Please design the shell that encloses the right-hand gantry drive of a router. It travels with the gantry at 40 m/min and keeps chips and hands off the drive.

It mounts on an upright steel plate, 19 mm thick. Datum is that plate's inner face, its lower edge and the drive's axis. The plate runs 225 mm forward and back of the axis. Its lower edge has M6 threads 9.5 mm from the inner face, at 190 mm forward and 60 mm back. The drive lies 153 mm up, is 90 mm square and ends 285 mm out. A hollow column ends 318 mm up, from 19 to 124 mm out and 20 to 140 mm back, and cables drop out of it into your shell. Separate flat sheets close the front and back ends. Stay within 340 mm out. 40 a year.

At 40 a year a folded sheet needs no tooling, so this is one piece of 1.5 mm DC01, laser-cut and bent three times: floor, outer wall, slanted shoulder and top. It is 450 mm long, like the plate it hangs on.

The floor laps under the plate's lower edge and is screwed up into it through two 7.5 mm holes, which give the M6 screws some play. The outer wall stands 336 mm out, which leaves about 50 mm beyond the drive for cables. The top lies 315 mm above the plate's edge, 3 mm under the column, and stops 1 mm short of the plate's face.

A notch 117 mm long, reaching 103.5 mm out from the plate, lets the cables down. It is 1.5 mm smaller than the column on its three closed sides, so the column covers it. The square bend is made first.

The part in OpenSCAD (millimetres):

```openscad
// Right drive cover.
//
// x = 0 is the plate's inner face, y = 0 the drive's axis, with y running back,
// and z = 0 the floor's underside, 1.5 below the plate's lower edge.

$fn = 96;
eps = 0.01;

GANTRY_Y = 950;
SKIN = 1.5;
COVER_HOLE = 7.5;
SIDE_T = 19;
SIDE_HALF = 225;
SIDE_LOW = 590;
BEAM_Y = GANTRY_Y + 80;
COLUMN_TUBE = [120, 105, 5, 8];
COVER_W = 336;
COVER_TOP = 905;
COVER_BEVEL = [70, 82];
COVER_LOW = SIDE_LOW - SKIN;
COVER_H = COVER_TOP - COVER_LOW;
COVER_SCREW_YS = [-190, 60];

// The drive cover seen from the front, closed on the left beyond the sheet's ends.
module cover_edge() {
    left = -10 * SKIN;
    polygon([
        [left, 0],
        [COVER_W, 0],
        [COVER_W, COVER_H - COVER_BEVEL[1]],
        [COVER_W - COVER_BEVEL[0], COVER_H],
        [left, COVER_H]
    ]);
}

// Sheet of thickness t inside the cover's edge; the inner radius of each bend is t.
module folded_section(t) {
    difference() {
        offset(r = 2 * t) offset(delta = -2 * t) cover_edge();
        offset(r = t) offset(delta = -2 * t) cover_edge();
        // open side, where the floor reaches further in than the top
        translate([-COVER_W, -eps])
            square([COVER_W, COVER_H + 2 * eps]);
        translate([-COVER_W, COVER_H / 2])
            square([COVER_W + SIDE_T + 1, COVER_H]);
    }
}

difference() {
    rotate([90, 0, 0])
        linear_extrude(height = 2 * SIDE_HALF, center = true)
            folded_section(SKIN);

    // notch under the column
    translate([SIDE_T, BEAM_Y - GANTRY_Y, COVER_H])
        cube([2 * (COLUMN_TUBE[1] - SKIN), COLUMN_TUBE[0] - 2 * SKIN, 4 * SKIN], center = true);

    // screw holes in the floor
    for (y = COVER_SCREW_YS)
        translate([SIDE_T / 2, y, 0])
            cylinder(d = COVER_HOLE, h = 4 * SKIN, center = true);
}
```
